We need the front, floor and rear of a mower's sealed electronics housing. Datum: the ground under the rear axle, x to the tail, z up.

- Flat 4 mm aluminium side plates close it at y = ±178. A frame round its mouth sits at z = 295, open from x = -232 to 125. Both joints must be watertight.
- Battery trays fill x = -226.5 to 21.5 on the floor and weigh 10 kg loaded. They need M5 fixings at x = -165 and -40, y = ±159.
- Seven cable glands in front at z = 250, 42 mm apart about the middle: M12 at y = 42, the others M16.
- The rear panel is centred at x = 153, z = 237.5, its top leaning 23.5° forward. Across and up from there: bezel screws M4 at (±64, -34) and (±64, 24), display cable at (0, -4), 16 mm key at (-104, 0), 19 mm switch with 16 mm flats at (-144, 0), M12 fittings at (112, ±20).
- Leave 30 mm for fingers round a 25 mm bar at x = 224, z = 199, and 70 mm under the floor.

Wet grass outside; 300 a year.

Three walls in one piece leave only the side and mouth seams to seal. I fold them from a single 5052 sheet, which bends well, resists wet grass and welds to the aluminium neighbours. At 300 a year, laser and brake need no dedicated tool.

The sheet is 3 mm thick. Even if the end walls gave no help, 10 kg of batteries would sag the 356 mm wide floor by only about 1 mm. Three bends make the shape, each with a 3 mm inner radius. The front one ends at x = -229, clear of the battery tray.

The floor's underside lies at z = 78. The rear wall rises outward to a knee at x = 178, z = 180, then leans forward to form the panel. That leaves about 37 mm between knee and bar for fingers.

All openings are cut in the flat. The M5 studs and blind M4 nuts are pressed in, so no screw hole opens into the housing. The switch hole keeps its two flats, which stop the switch from turning.

The part in CadQuery (millimetres):

```python
"""Tub. Front, floor and rear of the sealed housing."""

import cadquery as cq

CLINCH_HOLE = {4: 5.4, 5: 6.4}
SHEET = 3
TUB_Y = 178
TUB_FRONT, TUB_FLOOR, TUB_TOP = -235, 78, 295
TUB = [(TUB_FRONT, TUB_TOP), (TUB_FRONT, TUB_FLOOR), (135, TUB_FLOOR), (178, 180), (128, TUB_TOP)]
GLAND_Z, GLAND_PITCH = 250, 42
FRONT_GLANDS = [(k * GLAND_PITCH, d) for k, d in zip(range(-3, 4), (16, 16, 16, 16, 12, 16, 16))]  # y, thread
RAIN_GLAND = (112, 20)
PANEL = cq.Plane(
    origin=((TUB[3][0] + TUB[4][0]) / 2, 0, (TUB[3][1] + TUB[4][1]) / 2),
    xDir=(0, 1, 0),
    normal=(TUB[4][1] - TUB[3][1], 0, TUB[3][0] - TUB[4][0]),
)
DISPLAY_Y = -4
DISPLAY_PORT = 20
BEZEL_SCREWS = [(x, y) for x in (-64, 64) for y in (-34, 24)]
KEY_AT, KEY_HOLE, VENT_AT = (-104, 0), 16.2, (112, -20)
SWITCH_AT = (-144, 0)
SWITCH_D = 19
SWITCH_FLATS = 16
PACK_ROWS = (-165, -40)
STUD_Y = 159
STUDS = [(x, y) for x in PACK_ROWS for y in (-STUD_Y, STUD_Y)]


def strip(points, t, half_width):
    """A sheet t thick that lies left of the line through (x, z) points, all bends to the left, bent to an inner radius of t."""
    outer = [cq.Vector(*q) for q in points]
    left = [cq.Vector(0, 0, 1).cross(b - a).normalized() for a, b in zip(outer, outer[1:])]
    inner = [outer[0] + left[0] * t]
    for corner, a, b in zip(outer[1:], left, left[1:]):
        inner.append(corner + (a + b) * (t / (1 + a.dot(b))))
    inner.append(outer[-1] + left[-1] * t)
    profile = [(v.x, v.y) for v in [*outer, *inner[::-1]]]
    body = cq.Workplane("XZ").workplane(offset=-half_width).polyline(profile).close().extrude(2 * half_width)
    for corners, r in ((outer[1:-1], 2 * t), (inner[1:-1], t)):
        for v in corners:
            body = body.edges(cq.selectors.NearestToPointSelector((v.x, 0, v.y))).fillet(r)
    return body


def flatted(d, flats, at, plane, depth):
    """A round cutter with two flats, which keeps a switch from turning in its panel."""
    flat = cq.Workplane(plane).center(*at).rect(flats, d + 1).extrude(depth)
    return cq.Workplane(plane).center(*at).circle(d / 2).extrude(depth).intersect(flat)


tub = strip(TUB, SHEET, TUB_Y)

front = cq.Workplane("YZ").workplane(offset=TUB_FRONT)
for y, d in FRONT_GLANDS:
    tub = tub.copyWorkplane(front).pushPoints([(y, GLAND_Z)]).circle((d + 0.3) / 2).cutBlind(SHEET)

floor = cq.Workplane("XY").workplane(offset=TUB_FLOOR)
tub = tub.copyWorkplane(floor).pushPoints(STUDS).circle(5 / 2).cutBlind(SHEET)

for places, d in (
    (BEZEL_SCREWS, CLINCH_HOLE[4]),
    ([(0, DISPLAY_Y)], DISPLAY_PORT),
    ([KEY_AT], KEY_HOLE),
    ([RAIN_GLAND, VENT_AT], 12.3),
):
    tub = tub.copyWorkplane(cq.Workplane(PANEL)).pushPoints(places).circle(d / 2).cutBlind(-SHEET)
tub = tub.cut(flatted(SWITCH_D + 0.3, SWITCH_FLATS + 0.3, SWITCH_AT, PANEL, -SHEET))

result = tub
```
